At each end of its swing the forearm of a lifting arm has to run against a rubber buffer, and this part is what meets the buffer. It stands upright in the forearm's solid steel root, 95 mm from the elbow's axis, in a 30 mm hole that is 35 mm deep. The buffers are 30 mm across, with their axes level and 18 mm above the root's top face. A knock with the full load is estimated at 7 kN, from either side. A brake disc turns 36 mm above the same face. One per arm, 30 a year, indoors.

A round pin meets both buffers alike, whichever way it faces. I turn it from C45 bar, with a 1 mm chamfer at each end, and mill one small flat on it.

- Diameter: 30.04 mm, so it is pressed into the 30 mm hole and needs no screw.
- Flat: 0.5 mm deep, along the lowest 36 mm. The hole is blind, so a pin that is round all the way down would shut in some 24 cm³ of air, and might stop short or creep back up toward the disc. The flat lets that air out 1 mm above the root's face. It ends 2 mm below the buffers, so they still meet a full round.
- Length: 68 mm. The lower 35 mm fill the hole, and 33 mm stand out. That covers the buffer's full height, from 3 to 33 mm, and leaves 3 mm to the disc.
- Strength: 7 kN x 18 mm = 126 N m at the root's face, on 2,650 mm³, gives 48 MPa. A thinner pin would hold, but it would bite into the rubber.

The model, in build123d:

```python
"""Stop peg, upright from the floor of its hole at z = 0; the root's top face is at z = 35."""

from build123d import *

TIGHT = 0.04
PEG, PEG_L, PEG_DEEP = 30, 33, 35  # elbow: a peg in the forearm meets a buffer on each side of a dog, which hangs from the housing through the disc
PEG_FLAT, PEG_FLAT_L = 0.5, PEG_DEEP + 1  # lets the air out of the blind hole as the peg is pressed in


def half_section(points):
    """A face to revolve about Z, through points (diameter, z); a third number chamfers that corner."""
    corners, path = [Vector(p[0] / 2, 0, p[1]) for p in points], []
    for k, (p, corner) in enumerate(zip(points, corners)):
        neighbours = corners[k - 1], corners[(k + 1) % len(corners)]
        path += [corner + (n - corner).normalized() * p[2] for n in neighbours] if len(p) > 2 else [corner]
    return Face(Wire.make_polygon(path))


def turned(points):
    with BuildPart() as piece:
        revolve(half_section(points), Axis.Z)
    return piece.part


d, length = PEG + TIGHT, PEG_DEEP + PEG_L

with BuildPart() as peg:
    add(turned([(0, 0), (d, 0, 1), (d, length, 1), (0, length)]))
    with Locations((PEG_FLAT - d / 2, 0, 0)):
        Box(d, d, PEG_FLAT_L, align=(Align.MAX, Align.CENTER, Align.MIN), mode=Mode.SUBTRACT)

result = peg.part
```
